Two propellers on one side of an indoor quadcopter need a fence on their outer side. This part is its lower level and carries the upper one. The left and right sides each need one: 400 a year.

Datum: midway between the two motor axes, x outward, mm.
- Motors at (0, ±103.5), base 27.3 across, clamp the part onto arm ends of radius 15. M3 screws from below lie ±8 along x and ±9.5 along y from each axis.
- Propellers, 178 across, turn 20 above the motors' seats.
- Four posts for the upper level, M3, 5.5 across flats, at (37.1, ±13.9) and (37.1, ±193.1).
- Lifting the craft by the fence: 14 N up at x 37, y 0.
- Bump: 60 N inward at the outer edge, level with a motor.
- It should hide little of the craft, block little air and survive student handling.

I rout the guard from 4 mm clear polycarbonate sheet: it is tough, it can be seen through, and a 400 mm long mould for 400 pieces a year would be hard to justify. The shape is symmetrical front to rear, so the same piece turns round for the other side.

A strip 10 mm wide follows three sides of an octagon round each propeller and joins in the middle. Two spokes a motor, also 10 mm wide, run straight from a 29 mm hub to the posts, so lifting loads go directly to the motor. Each of the two inner spokes takes 7 N: 7 × 82 / (10 × 4² / 6) = 22 MPa. In a bump the strip sees at most 30 × 90 / (4 × 10² / 6) = 40 MPa. Polycarbonate yields at about 60.

The outer edge stands only 2.5 mm beyond the blade tips. That saves mass but protects against slow drifts only. Inside corners have 2 mm radii against cracking.

The model, in build123d:

```python
"""Lower guard. The origin is the craft's centre, 138 mm inward of the brief's datum. It is fitted with its chamfered side down."""

import math
from build123d import *

MOTOR_X, MOTOR_Y = 138, 103.5
ROTORS = {  # side, end, hand (1: anticlockwise from above), angle of the first blade
    "front left": (1, -1, -1, 76),
    "front right": (-1, -1, 1, 70),
    "rear right": (-1, 1, -1, 87),
    "rear left": (1, 1, 1, 63),
}
CORNERS = [(side, end) for side, end, _, _ in ROTORS.values()]
GUARD_T = 4
M3_HOLE = 3.2
LEAD_IN = 0.3
MOTOR_CROSS = (16, 19)
SHAFT_OPENING = 7
GUARD_W, GUARD_APOTHEM, POST_R, POST_ANGLE, POST_BOSS, GUARD_HUB, GUARD_FILLET = 10, 86.5, 97, 67.5, 14, 29, 2
POST_X = POST_R * math.cos(math.radians(POST_ANGLE))
POST_Y = POST_R * math.sin(math.radians(POST_ANGLE))


def quad(x, y):
    """A point and its mirror images in both centre planes."""
    return list(dict.fromkeys((side * x, end * y) for side, end in CORNERS))


ARM_HOLES, LEG_HOLES = quad(MOTOR_CROSS[0] / 2, 0), quad(0, MOTOR_CROSS[1] / 2)  # two screws hold a motor, two more take the leg with it
MOTOR_HOLES = ARM_HOLES + LEG_HOLES
GUARD_POSTS = [(MOTOR_X + POST_X, end * MOTOR_Y + way * POST_Y) for end in (-1, 1) for way in (-1, 1)]


def lead_ins(part, z, holes, d):
    """The edges at which screws enter these holes."""
    return [edge for edge in part.edges().filter_by(GeomType.CIRCLE)
            if abs(edge.radius - d / 2) < 0.01 and any((edge.arc_center - Vector(x, y, z)).length < 0.01 for x, y in holes)]


def motor_seat():
    """The holes under a motor, about its axis."""
    with BuildSketch() as seat:
        Circle(SHAFT_OPENING / 2)
        with Locations(*MOTOR_HOLES):
            Circle(M3_HOLE / 2)
    return seat.sketch


def fence():
    """The strip round the outer side of two propellers: three sides of an octagon each, joined in the middle."""
    tan = math.tan(math.radians(22.5))
    with BuildSketch() as strip:
        for end in (1, -1):
            with Locations((MOTOR_X, end * MOTOR_Y)):
                edges = []
                for apothem in (GUARD_APOTHEM + GUARD_W / 2, GUARD_APOTHEM - GUARD_W / 2):
                    shift = (apothem - GUARD_APOTHEM) / math.sqrt(2)
                    corner, tip = (apothem, (POST_R - GUARD_APOTHEM + apothem) * tan * GUARD_APOTHEM / POST_R), (POST_X + shift, POST_Y + shift)
                    edges.append([(tip[0], -tip[1]), (corner[0], -corner[1]), corner, tip])
                Polygon(*edges[0], *reversed(edges[1]), align=None)
        with Locations(*GUARD_POSTS):
            Circle(POST_BOSS / 2)
        with Locations((MOTOR_X + POST_X, 0)):
            Rectangle(POST_BOSS, 2 * (MOTOR_Y - POST_Y))
            Rectangle(POST_BOSS / 2, 2 * (MOTOR_Y - POST_Y) + POST_BOSS / 2, align=(Align.MIN, Align.CENTER))
    return strip.sketch


def sharp_corners(sketch):
    """The vertices of a sketch at which its outline turns."""
    ways = {}
    for edge in sketch.edges():
        for at in (0, 1):
            ways.setdefault(tuple(round(v, 3) for v in edge @ at), []).append(edge % at)
    return [v for v in sketch.vertices() if abs((pair := ways[tuple(round(c, 3) for c in v)])[0].dot(pair[1])) < 0.99]


motors = [(MOTOR_X, end * MOTOR_Y) for end in (1, -1)]
with BuildPart() as guard:
    with BuildSketch() as outline:
        add(fence())
        with Locations(*motors):
            Circle(GUARD_HUB / 2)
            for way in (1, -1):
                Rectangle(POST_R, GUARD_W, rotation=way * POST_ANGLE, align=(Align.MIN, Align.CENTER))
        fillet(sharp_corners(outline.sketch_local), GUARD_FILLET)
        with Locations(*GUARD_POSTS):
            Circle(M3_HOLE / 2, mode=Mode.SUBTRACT)
        with Locations(*motors):
            add(motor_seat(), mode=Mode.SUBTRACT)
    extrude(amount=GUARD_T)
    chamfer(lead_ins(guard, GUARD_T, GUARD_POSTS + [(x + dx, y + dy) for x, y in motors for dx, dy in MOTOR_HOLES], M3_HOLE), LEAD_IN)

result = guard.part
```
